Under a barn robot's flat floor, a sprung 10 mm rod holds the front bumper forward. This part guides the rod and protects its spring and sensor from litter. Datum: the sensor's axis at the floor's underside; forward is plus.

- Rod axis 16 mm down; rear end at -77 mm at rest; stroke 20 mm rearward, then a hard stop for 650 N.
- Collar on the rod, 20 mm across, from -7 to +3 mm at rest. It is also the forward stop.
- Spring 14 mm across, from -62 to -7 mm at rest.
- M12 sensor through the floor, its face 4.5 mm down, with a nut 22 mm across corners.
- M5 threads in the floor at -87 and -22 mm, 23 mm each side. The floor's front edge is at +24 mm.
- Rod wiper 16 mm across, 4 mm long.
- Room: -110 to +240 mm, 36 mm each side, 31 mm down.
- 50 a year.

Litter would jam an open spring, so I make a closed pod and use the robot's floor as its lid. Sintered PA12 gives the cavity, bores and ears in one piece, and nylon runs well on a steel rod.

The cavity is 21 mm across, from -62 to +3 mm. Its rear end seats the spring and its front end stops the collar. A 24 mm recess clears the sensor's nut.

The rod runs in a 10.5 mm bore, relieved to 13 mm in the middle of a long snout, so it bears at the rear, in front of the cavity and near the tip. The snout ends at +128 mm with the wiper's seat and supports the rod closer to the bumper.

The bore is blind and ends at -97 mm, which is the hard stop. There 650 N on the rod's end, 64 mm² inside a 0.5 mm chamfer, is 10 MPa, with 7 mm of nylon behind. Four 6 mm thick ears pass the push to the floor. The pod hangs 28.5 mm down, with its lower edges rounded.

CAD program (CadQuery, mm):

```python
"""Rod guide. A closed pod under the floor, which is its lid. It guides the rod at both ends and keeps litter from spring, collar and sensor.

x points forward and z up; the brief's datum lies at x = 312, y = 0, z = 75.
"""

import cadquery as cq

SIDES = (1, -1)  # left, right
FORE = (1, 0, 0)
CLEAR = {3: 3.4, 4: 4.5, 5: 5.5, 6: 6.6, 8: 9, 10: 11}  # clearance holes, ISO 273
FLOOR_Z = 75
BUMP = 20
ROD_D = 10
ROD_Z = 59
ROD_REAR = 235
COLLAR = (20, 10)
WIPER = (16, 4)
GUIDE_X, GUIDE_W, GUIDE_EAR_T, GUIDE_BOLTS = (208, 336, 440), 30, 6, ((225, 290), 23)
SENSOR_X, SENSOR_GAP, TRIP = 312, 1.5, 3  # the collar leaves the sensor after TRIP of the stroke
SPRING_L = 55
COLLAR_X = SENSOR_X + TRIP - COLLAR[1]
SPRING_SEAT = COLLAR_X - SPRING_L
PRINT_WALL = 2


def span(x0, x1, y0, y1, z0, z1):
    return cq.Workplane("XY", origin=(x0, y0, z0)).box(x1 - x0, y1 - y0, z1 - z0, centered=False)


def rod_bore(x0, x1, d):
    """A cylinder on the rod's axis, from x0 to x1."""
    return cq.Workplane("YZ", origin=(x0, 0, ROD_Z)).circle(d / 2).extrude(x1 - x0)


GUIDE_SCREWS = [(x, s * GUIDE_BOLTS[1]) for x in GUIDE_BOLTS[0] for s in SIDES]
BUMP_SENSOR = (SENSOR_X, 0, ROD_Z + COLLAR[0] / 2 + SENSOR_GAP)

(rear, front, snout), room = GUIDE_X, COLLAR[0] + 1
low = ROD_Z - room / 2 - PRINT_WALL

body = span(rear, front, -GUIDE_W / 2, GUIDE_W / 2, low, FLOOR_Z).edges("|X and <Z").fillet(11)
nose = cq.Solid.makeCone(
    room / 2 + 1.5, WIPER[0] / 2 + 2.5, snout - front, cq.Vector(front, 0, ROD_Z), cq.Vector(*FORE)
)
ears = (
    cq.Workplane("XY", origin=(0, 0, FLOOR_Z - GUIDE_EAR_T))
    .pushPoints([(x, 0) for x in GUIDE_BOLTS[0]])
    .rect(16, 2 * GUIDE_BOLTS[1] + 16)
    .extrude(GUIDE_EAR_T)
    .edges("|Z")
    .fillet(5)
)
sensor_pocket = cq.Workplane("XY", origin=BUMP_SENSOR).workplane(offset=-0.5).circle(24 / 2).extrude(FLOOR_Z - BUMP_SENSOR[2] + 1.5)
screw_holes = (
    cq.Workplane("XY", origin=(0, 0, FLOOR_Z - GUIDE_EAR_T))
    .pushPoints(GUIDE_SCREWS)
    .circle(CLEAR[5] / 2)
    .extrude(GUIDE_EAR_T + 1)
)

guide = (
    body.union(cq.Workplane(obj=nose))
    .union(ears)
    .cut(rod_bore(SPRING_SEAT, COLLAR_X + COLLAR[1], room))
    .cut(span(SPRING_SEAT, COLLAR_X + COLLAR[1], -room / 2, room / 2, ROD_Z, FLOOR_Z))
    .cut(sensor_pocket)
    .cut(rod_bore(ROD_REAR - BUMP, snout + 1, ROD_D + 0.5))  # its floor takes the wheels' whole push at the end of the stroke
    .cut(rod_bore(front, snout - 25, ROD_D + 3))
    .cut(rod_bore(snout - WIPER[1], snout + 1, WIPER[0]))
    .cut(screw_holes)
)

result = guide
```
